The joint between a shear's knife lever and its two toggle links needs a pin, 300 a year. From the lever's middle plane, a lined 5 mm bush in the lever spans 2.5 mm to each side, and one in each link spans 2.9 to 5.9 mm. The lever pushes with 685 N, and the parts swing on the pin at every cut, without oil. The lever also shifts sideways by 0.3 mm, which the joint must allow. A frame wall stands 9.5 mm from the middle plane on one side. The pin must come out again for service.

Wear matters more here than strength. In double shear, 685 N over two sections of 19.4 mm² is 18 MPa, but the lever's bush sees 27 MPa and runs dry, so it wants a hard, smooth partner. Case-hardened 16MnCr5, ground to 4.97 mm, gives that with a tough core.

The pin is free in all three bushes and slides along itself as the lever shifts. A groove near each end takes a standard E-clip for a 4 mm groove, which comes off with a simple tool. The grooves start 6.3 mm from the middle, so each link has 0.4 mm before it meets a clip. With 1.2 mm of pin beyond each clip the length is 16.4 mm, and with the pin centred its end stands 1.3 mm from the frame wall.

It is turned from bar, hardened, ground and blackened. Chamfers of 0.3 mm at the ends keep it from scraping the bushes' lining as it goes in.

The model, in FreeCAD:

```python
"""Lever pin."""

import FreeCAD as App
import Part
from FreeCAD import Vector

LEAD_IN = 0.3  # chamfer of bores and pin ends
RUN = 0.03  # play of running fits, taken off the shaft
LINK_T = 3
SIDE_PLAY, LEVER_PLAY = 0.2, 0.4
PIN_D, PIN_END = 5, 1.2
CLIP_GROOVE_D = 4
CLIP_T = 0.7
CLIP_PLAY = 0.05
LEVER_T = 5
LOWER_Y = LEVER_T / 2 + LEVER_PLAY
DRIVE_Y = LOWER_Y + LINK_T + SIDE_PLAY
LEVER_CLIP_Y = DRIVE_Y + SIDE_PLAY


def ring(outer, inner, length):
    piece = Part.makeCylinder(outer / 2, length)
    return piece.cut(Part.makeCylinder(inner / 2, length))


def pin_half_length(clip_at):
    return clip_at + CLIP_T + PIN_END


clip_at = LEVER_CLIP_Y

half = pin_half_length(clip_at)
pin = Part.makeCylinder((PIN_D - RUN) / 2, 2 * half, Vector(0, 0, -half))
pin = pin.makeChamfer(LEAD_IN, [e for e in pin.Edges if isinstance(e.Curve, Part.Circle)])
groove = ring(PIN_D, CLIP_GROOVE_D, CLIP_T + CLIP_PLAY)
for z in (clip_at, -clip_at - CLIP_T - CLIP_PLAY):
    pin = pin.cut(groove.translated(Vector(0, 0, z)))

result = pin
Part.show(result)
```
